Four power leads, each 2.3 mm thick, leave a motor through its rear frame, and this part seals and cushions them where they pass the wall. The wall is about 2.5 mm thick, with its outer face 40 mm from the motor's axis, and has a round-cornered notch 13.4 mm wide midway (14.0 at the rim, 12.8 at its far end) and 17.7 long, open at the rim; the flat end of the stator closes that side once the frame is slid on. Inside, the notch lies in a flat recess 17.4 mm wide midway and 19.7 long, also open at the rim. Measured from the rim, the leads' middle lies 13.6 mm in, and they stand in a square of 3.2 mm pitch. The spot reaches about 120 °C, and the yearly need is 12,000.

The temperature decides the rubber: FKM stands 120 °C for good, where nitrile would harden. It is pressed and cured in a mould.

A neck fills the notch between two flanges. It narrows as the notch does and is 14.4 mm wide midway, so it is squeezed by 0.5 mm on each side, and it stands 0.5 mm past the rim, where the stator presses it in. The notch is open, so the grommet can be threaded on the leads first and the frame slid over it.

The flanges are 17 mm wide midway and lap the wall by 1.8 mm along the notch's sides and round end. The outer one is 2.6 mm high and domed, the inner one 1.2 mm.

The four holes are 2 mm, 13% under the leads, so each one grips and seals its lead.

The model, in OpenSCAD:

```openscad
// Rear grommet.

$fn = 96;
eps = 0.01;

FRAME = 80;
GROOVE_X = [37.4, 39.7];  // from the motor's axis: the groove between the flanges, 0.2 narrower than the frame's wall, which it grips
GROMMET_RIM = 1.8;
GROMMET_BACK = 1.2;
GROMMET_H = 2.6;
NOTCH_DRAFT = 2;
SQUEEZE = 0.5;  // of the neck in its notch, all round: 11% of the rubber beside the leads
POWER_LEAD_HOLE = 2;
REAR_GROMMET = [17, 19.5, 4];  // width, length, radius
DIMPLE = [10, 5.5, 1.2, 5.5];  // width, length, depth, place
DIMPLE_RADIUS = 1.8;
DIMPLE_TAPER = 20;
POWER_LEAD_PITCH = 3.2;
POWER_LEAD_AT = 13.6;

// Stands an XY profile's solid on the YZ plane at x, its height along +X.
module on_yz(x) {
    translate([x, 0, 0]) rotate([90, 0, 90]) children();
}

// The U-shaped outline of a grommet: from SQUEEZE before the rim (y = 0) to its round end.
module tongue(width, length, radius) {
    flare = length * tan(NOTCH_DRAFT) / 2;
    r = radius - flare;
    left = [-width / 2 - flare, -SQUEEZE];
    right = [width / 2 + flare, -SQUEEZE];
    hull() {
        offset(r = r) offset(delta = -r)
            polygon([left, right, [width / 2 - flare, length], [-width / 2 + flare, length]]);
        polygon([left, right, [0, length / 2]]);  // keeps the corners at the rim sharp
    }
}

// The outer flange, with a round edge all along its outer face.
module domed_flange(width, length, radius) {
    round_r = GROMMET_H - 0.8;
    hull() {
        linear_extrude(GROMMET_H - round_r) tongue(width, length, radius);
        for (a = [3.75 : 3.75 : 90])
            translate([0, 0, GROMMET_H - round_r * (1 - sin(a)) - eps])
                linear_extrude(eps)
                    offset(delta = -round_r * (1 - cos(a))) tongue(width, length, radius);
    }
}

// A domed outer flange, a neck that the stator presses into the notch, and an inner flange.
module grommet_body(grommet) {
    width = grommet[0];
    length = grommet[1];
    radius = grommet[2];
    rim = GROMMET_RIM - SQUEEZE;

    on_yz(GROOVE_X[1]) domed_flange(width, length, radius);
    on_yz(GROOVE_X[0] - eps)
        linear_extrude(GROOVE_X[1] - GROOVE_X[0] + 2 * eps)
            tongue(width - 2 * rim, length - rim, radius - rim);
    on_yz(GROOVE_X[0] - GROMMET_BACK)
        linear_extrude(GROMMET_BACK) tongue(width, length, radius);
}

module dimple_outline(inset = 0) {
    r = DIMPLE_RADIUS;
    offset(r = r - inset)
        square([DIMPLE[0] - 2 * r, DIMPLE[1] - 2 * r], center = true);
}

// The dimple's cutter: its mouth at z = 0, narrower towards its floor.
module dimple() {
    depth = DIMPLE[2];
    hull() {
        linear_extrude(eps) dimple_outline();
        translate([0, 0, -depth])
            linear_extrude(eps / 10) dimple_outline(depth * tan(DIMPLE_TAPER));
    }
}

difference() {
    grommet_body(REAR_GROMMET);
    on_yz(GROOVE_X[1] + GROMMET_H) translate([0, DIMPLE[3], 0]) dimple();
    for (y = [-1, 1], z = [-1, 1])
        on_yz(0)
            translate([y * POWER_LEAD_PITCH / 2, POWER_LEAD_AT + z * POWER_LEAD_PITCH / 2, 0])
                cylinder(h = FRAME, d = POWER_LEAD_HOLE);
}
```
